- Needed: 120 a year, to turn a robot arm's carriage by toothed belt.
- Datum: turning axis, underside of the carriage plate (z 0).
- Drive: T2.5 belt, 6 mm wide, centred at z -6, from a flanged 22-tooth pinion 66.9 mm away. Reduction 5:1, at most 1.65 N m.
- Centring: a tube spigot of 27.97 mm, reaching down to z -12.
- Above: the carriage plate, 5 mm thick, then a tube flange 4 mm thick with six M4 threads on a 24 mm radius, the first at 0°.
- Below: another pulley turns with its top face at z -15.5. A 3 mm pin must reach down into its groove to z -17.5, at radius 30 mm and 30°, and takes 44 N as an end stop.
- Dry clean air, wafers above; no play in the teeth.

Five times 22 teeth is 110, which gives a pitch diameter of 87.5 mm and 87.0 mm over the tips. At full torque the belt pulls 1.65 / 0.0438 = 38 N, so aluminium teeth are ample. I turn the blank from 6061, hob zero-gap grooves and leave off flanges, because the pinion's flanges already guide the belt.

The body is 12 mm high and toothed all the way, leaving 3 mm on each side of the belt. It bores to 28 mm on the spigot.

Six M4 screws clamp pulley, carriage plate and tube flange in one stack. An M4 head is 4 mm high and the gap below is only 3.5 mm, so the heads sit in 8 mm counterbores 5 mm deep. That leaves 7 + 5 + 4 = 16 mm, a stock screw length. The stop pin is pressed into a reamed hole 0.02 mm under its size, drilled right through.

The part in FreeCAD (millimetres):

```python
"""Turn pulley. Here z 0 is its underside; the brief's z 0, the underside of the carriage plate, is its top face at z 12."""

import math
import FreeCAD as App
import Part
from FreeCAD import Vector

CLEAR = {2: 2.4, 3: 3.4, 4: 4.5, 5: 5.5, 6: 6.6}
DOWEL_FIT = 0.02  # off the hole that the stop pin is pressed into
CHAMFER = 0.3  # at both ends of the bore
BELT_PITCH = 2.5
BELT_LAND = 0.25
GROOVE = (1.5, 0.95, 0.75)
TURN_TEETH = 110
TUBE_SPIGOT = 28
TURN_PULLEY_HEIGHT = 12
TURN_SCREW_R = 24
TURN_SINK_D = 8
TURN_SINK = 5
STOP_D = 3
REACH_STOP_R = 30
REACH_STOP_AT = 30


def ring(radius, count):
    """Points evenly round a circle."""
    return [polar(radius, 360 * k / count) for k in range(count)]


def polar(radius, angle):
    return radius * math.cos(math.radians(angle)), radius * math.sin(math.radians(angle))


def holes(points, d, depth):
    return [Part.makeCylinder(d / 2, depth, Vector(x, y, 0)) for x, y in points]


def pitch_r(teeth):
    return teeth * BELT_PITCH / (2 * math.pi)


def tip_d(teeth):
    return 2 * (pitch_r(teeth) - BELT_LAND)


def grooves(teeth, height):
    """The grooves of a T2.5 pulley (DIN 7721)."""
    wide, narrow, deep = GROOVE
    tip = tip_d(teeth) / 2
    # the flanks run on past the tip circle, as far out as the groove is deep
    mouth = wide - narrow / 2
    corners = [
        Vector(tip - deep, -narrow / 2, 0),
        Vector(tip + deep, -mouth, 0),
        Vector(tip + deep, mouth, 0),
        Vector(tip - deep, narrow / 2, 0),
    ]
    groove = Part.Face(Part.makePolygon(corners + corners[:1])).extrude(Vector(0, 0, height))
    return [groove.rotated(Vector(0, 0, 0), Vector(0, 0, 1), 360 * k / teeth) for k in range(teeth)]


TURN_SCREWS = ring(TURN_SCREW_R, 6)
REACH_PIN = polar(REACH_STOP_R, REACH_STOP_AT)

pulley = Part.makeCylinder(tip_d(TURN_TEETH) / 2, TURN_PULLEY_HEIGHT)
pulley = pulley.cut(Part.makeCylinder(TUBE_SPIGOT / 2, TURN_PULLEY_HEIGHT))
bore_edges = [e for e in pulley.Edges if isinstance(e.Curve, Part.Circle) and abs(e.Curve.Radius - TUBE_SPIGOT / 2) < 1e-6]
pulley = pulley.makeChamfer(CHAMFER, bore_edges)

pulley = pulley.cut(holes(TURN_SCREWS, CLEAR[4], TURN_PULLEY_HEIGHT))
pulley = pulley.cut(holes(TURN_SCREWS, TURN_SINK_D, TURN_SINK))
pulley = pulley.cut(holes([REACH_PIN], STOP_D - DOWEL_FIT, TURN_PULLEY_HEIGHT))
pulley = pulley.cut(grooves(TURN_TEETH, TURN_PULLEY_HEIGHT))

result = pulley
Part.show(result)
```
